- Hangs a drone's camera bar under its deck plate, through a rubber grommet.
- Datum: the bar's axis. The plate's underside is 15 mm above it.
- Two M2.5 screws come down through the 1.2 mm plate, 6 mm either side of the bar's axis. They reach 4.8 mm below the plate.
- The grommet fits a 14 mm hole in a wall 4.5 mm thick.
- Camera gear needs the space below: keep within 11 mm under the bar's axis.
- Load: 15 N down, with a 0.5 kg camera at the bar's end in a 3 g landing.
- Outdoor use, low mass.
- 2,000 a year.

The grommet fixes the eye at 14 mm and the thickness at 4.5 mm. What remains is a light way to carry 15 N up to the plate.

The part is a flat plate with a round lower end. A 9.5 mm outer radius leaves 2.5 mm of wall round the eye at half thickness and stays inside the 11 mm allowed. The sides run straight up to a flat top edge, 19 mm wide, which seats against the deck.

PA6-GF30 is light and doesn't corrode. The flat shape needs only a simple two-plate mould, parted at half thickness. Straight outer sides and a straight eye would drag on the steel, so they have 1° of draft from the parting line to each face, the outside narrowing and the eye widening by 0.04 mm a side over the 2.25 mm. That leaves 2.4 mm of wall round the eye at the faces, and the rubber grommet takes up the difference in the eye. Only the top edge has no draft, because it must sit flat against the deck. It is just 2.25 mm deep in each half of the mould, and shrinks away from the steel as the nylon cools.

The screws go straight into the nylon. Two blind M2.5 holes are drilled and tapped in the top edge after moulding, with 5.5 mm of thread for the 4.8 mm of screw. They leave 1 mm of nylon on each side, enough for this load but easy to strip, so the screws are tightened lightly. The face edges have 0.2 mm chamfers, which also ease the grommet in.

The model, in CadQuery:

```python
"""Rail hanger, lying on one face: z runs along the bar's axis, and y points up to the plate."""

import math
import cadquery as cq

DRAFT = 1  # degrees, from the parting line to each face
SCREW_D = 2.5
TAP_DRILL = 2.05
TAP_DEPTH, DRILL_DEPTH, DRILL_POINT = 5.5, 6.5, 118  # blind threads
CHEEK_EDGE = 0.2
RAIL_DROP = 15
HANGER_W = 19
HANGER_T = 4.5
HANGER_EYE_D = 14
HANGER_SCREW_PITCH = 12
SIDES = (1, -1)
SLOPE = math.tan(math.radians(DRAFT))


def blind_thread():
    """The room of a blind M2.5 hole that goes down from y = 0."""
    point = TAP_DRILL / 2 / math.tan(math.radians(DRILL_POINT / 2))
    return (
        cq.Workplane("XY")
        .polyline([
            (0, 0),
            (SCREW_D / 2, 0),
            (SCREW_D / 2, -TAP_DEPTH),
            (TAP_DRILL / 2, -TAP_DEPTH),
            (TAP_DRILL / 2, -DRILL_DEPTH),
            (0, -DRILL_DEPTH - point),
        ])
        .close()
        .revolve(360, (0, 0), (0, 1))
    )


def hanger_moulding():
    """Two equal halves, each drafted from the parting line at half thickness."""
    parting, lean = HANGER_T / 2, HANGER_T / 2 * SLOPE
    half_w, top, corner = HANGER_W / 2, RAIL_DROP + lean, 2 * CHEEK_EDGE
    eye = cq.Workplane(
        obj=cq.Solid.makeCone(HANGER_EYE_D / 2, HANGER_EYE_D / 2 + lean, HANGER_T / 2, pnt=cq.Vector(0, 0, parting))
    )
    # The top edge has no draft: it seats flat against the plate
    above = (
        cq.Workplane("XY")
        .box(2 * HANGER_W, 1, 2 * HANGER_T, centered=(True, False, True))
        .translate((0, RAIL_DROP, HANGER_T / 2))
    )
    return (
        cq.Workplane("XY", origin=(0, 0, parting))
        .moveTo(-half_w, 0)
        .threePointArc((0, -half_w), (half_w, 0))
        .lineTo(half_w, top - corner)
        .tangentArcPoint((-corner, corner))
        .lineTo(-half_w + corner, top)
        .tangentArcPoint((-corner, -corner))
        .close()
        .extrude(HANGER_T / 2, taper=DRAFT)
        .cut(eye)
        .faces(">Z")
        .edges()
        .chamfer(CHEEK_EDGE)
        .mirror("XY", (0, 0, parting), union=True)
        .cut(above)
    )


hanger, thread = hanger_moulding(), blind_thread()
for way in SIDES:
    hanger = hanger.cut(thread.translate((way * HANGER_SCREW_PITCH / 2, RAIL_DROP, HANGER_T / 2)))

result = hanger
```
